A motor and its gears sit on a flat chassis along the thigh of a walking exoskeleton, and need a cover against rain and knocks. From the hip's axis, x down the thigh and z outward from the chassis' inner face, the chassis is 7 mm thick, 46.4 mm in radius at its head, and tapers to 64.8 mm wide at x = 269. An O-ring runs round its edge at z = 4.2. M3 screws come through it at x = 77, y = ±38.2; x = 150, y = ±34.5; and x = 261, y = ±28.5. The gearhead reaches z = 62. The gear case round the axis is 46 mm in radius up to z = 33, and 35 mm from there to z = 58. Two 7 mm cables in 10 mm sleeves leave rearward (-y) at z = 12: one square to x at x = 249.5, one from (130, -23) at 30° to x, toward the hip. Two 9 mm keys stand at x = 21, y = ±8. A fixed plate lies 66 mm above the axis, and z may reach 75. One blank should serve all four joints, 400 a year; 100 of them become this cover.

With 400 shells a year, one injection mould pays. The raw shell is symmetrical about its long axis, so it fits left and right; this cover's two cable notches and two 9.5 mm key holes are cut afterwards. PC-ABS V0 is tough and doesn't feed a fire from the electronics.

The shell is 321 mm long, 98 across the head and 68 deep, with a 2.2 mm wall and 0.75° of draft so that it leaves the core. Square to the surface, the wall thins to about 1.6 mm where the sides slope most, near the outer face at the far end. Its roof's inner face is at 65.8 mm, 3.8 above the gearhead. At the head its sides clear the gear case by 0.37 mm at z = 33, the tightest place above the chassis. Above z = 33 the sides curve in toward a flat outer face, which blunts the edge that would catch on door frames.

Six bosses, 7.4 mm wide, hold M3 inserts. They are joined to the wall, which stiffens them, and cored out as far as the sloping wall, at most to z = 56, to keep sink marks small. The rim passes the chassis with 0.4 mm of gap, and the O-ring closes it, except at the two notches, where for 10 and 22 mm it has no wall to press on. There each sleeve is bedded in peelable sealant, which also fills the notch's corners and the space below the sleeve. The rubber keys are glued under the roof by their flanges, which closes the key holes. A sharp inner edge on the rim would overlap the free O-ring by 0.4 mm and could cut the ring as the cover goes on, and the cover can sit another 0.4 mm to one side. So that edge has a lead-in 0.8 mm deep and 2.4 mm high, which leaves the rim 1.4 mm thick at its edge and ends below the ring. Each notch is 10 mm wide and open at the rim, so a cable is laid in with its plug on.

The model, in CadQuery:

```python
"""Right thigh cover."""

from math import acos, atan, cos, degrees, hypot, radians, sin, tan
import cadquery as cq

SIDES = (-1, 1)  # signs of y: rear, front


def paired(*points):
    return tuple((x, s * y) for x, y in points for s in SIDES)


def polar(r, angle):
    return r * cos(radians(angle)), r * sin(radians(angle))


HEAD_R, END_HALF, END_X, END_CORNER = 49, 35, 272, 4.5
COVER_H, COVER_SKIRT, COVER_WALL = 68, 33, 2.2
COVER_FILLET = 1.2  # inside, where the sides meet the outer face
RIM_LEAD_IN = (0.8, 2.4)  # inside the rim, to pass the O-ring uncut: depth and height
CROWN_HEAD, CROWN_END, CROWN_X = 10, 17, 8  # the bulging sides draw in by this much up to the flat outer face
COVER_SCREWS = paired((77, 38.2), (150, 34.5), (261, 28.5))
BOSS_D, BOSS_CORED, INSERT_D, INSERT_HOLE = 7.4, 56, 4, 6
DRAFT = tan(radians(0.75))
CHASSIS_T = 7
JOG_KEYS = paired((21, 8))
JOG_KEY_D = 9
CABLE_D = 7
CLIP_WALL = 1.5
CABLE_Z = CHASSIS_T + CLIP_WALL + CABLE_D / 2
SLEEVE_D = CABLE_D + 2 * CLIP_WALL  # fills the round end of the cover's notch and eases the cable's bend
CLIPS = {"hip": (130, -23, -150), "exit": (249.5, -15, -90)}  # on the right leg: x, y, heading
NOTCH_L = 60


def housing_outline(inset, crown=0):
    """A round head and straight flanks that taper to the far end; crown runs from 0 at the skirt to 1 at the outer face."""
    r, half, x = HEAD_R - inset - crown * CROWN_HEAD, END_HALF - inset - crown * CROWN_END, END_X - inset - crown * CROWN_X
    angle = degrees(atan(half / x) + acos(r / hypot(x, half)))
    touch = polar(r, angle)

    # centre of the corner's arc, which touches the flank and the far end
    corner = END_CORNER - inset
    cx = x - corner
    cy = (r - corner - cx * cos(radians(angle))) / sin(radians(angle))
    dx, dy = polar(corner, angle)
    mx, my = polar(corner, angle / 2)
    return (
        cq.Workplane("XY")
        .moveTo(touch[0], -touch[1])
        .lineTo(cx + dx, -cy - dy)
        .threePointArc((cx + mx, -cy - my), (x, -cy))
        .lineTo(x, cy)
        .threePointArc((cx + mx, cy + my), (cx + dx, cy + dy))
        .lineTo(*touch)
        .threePointArc((-r, 0), (touch[0], -touch[1]))
        .close()
        .val()
    )


def housing_body(inset, lead_in=(0, 0)):
    """A lead-in, of some depth and height, widens the open end."""
    def level(z):
        crown = (max(z - COVER_SKIRT, 0) / (COVER_H - COVER_SKIRT)) ** 2
        return housing_outline(inset + DRAFT * z, crown).moved(cq.Location((0, 0, z)))

    skirt = cq.Solid.makeLoft([level(lead_in[1]), level(COVER_SKIRT)])
    crown = cq.Solid.makeLoft([level(COVER_SKIRT + k * (COVER_H - inset - COVER_SKIRT) / 4) for k in range(5)])
    body = cq.Workplane(obj=skirt)
    if lead_in[1]:
        body = body.union(cq.Workplane(obj=cq.Solid.makeLoft([housing_outline(inset - lead_in[0]), level(lead_in[1])])))
    return body.union(cq.Workplane(obj=crown))


def cable_notch(name):
    """Opens the cover's rim where a cable passes from its clip to the outside."""
    x, y, heading = CLIPS[name]
    plane = cq.Plane(origin=(x, y, 0), xDir=(*polar(1, heading + 90), 0), normal=(*polar(1, heading), 0))
    return cq.Workplane(plane).slot2D(2 * CABLE_Z + SLEEVE_D, SLEEVE_D, 90).extrude(NOTCH_L)


def insert_core(depth):
    """The seat of a heat-set insert, cored on along z."""
    r = INSERT_D / 2
    return (
        cq.Workplane("XZ")
        .polyline([(0, 0), (r, 0), (r, INSERT_HOLE), (r - DRAFT * (depth - INSERT_HOLE), depth), (0, depth)])
        .close()
        .revolve(360, (0, 0), (0, 1))
    )


def screw_boss(x, y):
    """A drafted boss that runs out into the wall."""
    height = COVER_H - CHASSIS_T
    wide = BOSS_D + 2 * DRAFT * height
    reach = 0.4 * abs(y)
    return (
        cq.Workplane("XY", origin=(x, y * 1.2, CHASSIS_T))
        .slot2D(reach + BOSS_D, BOSS_D, 90)
        .workplane(offset=height)
        .slot2D(reach + wide, wide, 90)
        .loft(combine=True)
    )


def cover_room():
    """What the mould's core takes from a cover. The screw bosses are joined to the wall"""
    hollow = housing_body(COVER_WALL, RIM_LEAD_IN).edges(">Z").fillet(COVER_FILLET)
    room = hollow
    for x, y in COVER_SCREWS:
        room = room.cut(screw_boss(x, y))
    core = insert_core(BOSS_CORED - CHASSIS_T)
    for x, y in COVER_SCREWS:
        room = room.union(core.translate((x, y, CHASSIS_T)))
    return room.intersect(hollow)


THIGH_NOTCHES = ("hip", "exit")

cover = housing_body(0).cut(cover_room())
for name in THIGH_NOTCHES:
    cover = cover.cut(cable_notch(name))

key_holes = (
    cq.Workplane("XY", origin=(0, 0, COVER_H))
    .pushPoints(JOG_KEYS)
    .circle((JOG_KEY_D + 0.5) / 2)
    .extrude(-COVER_WALL)
)

result = cover.cut(key_holes)
```
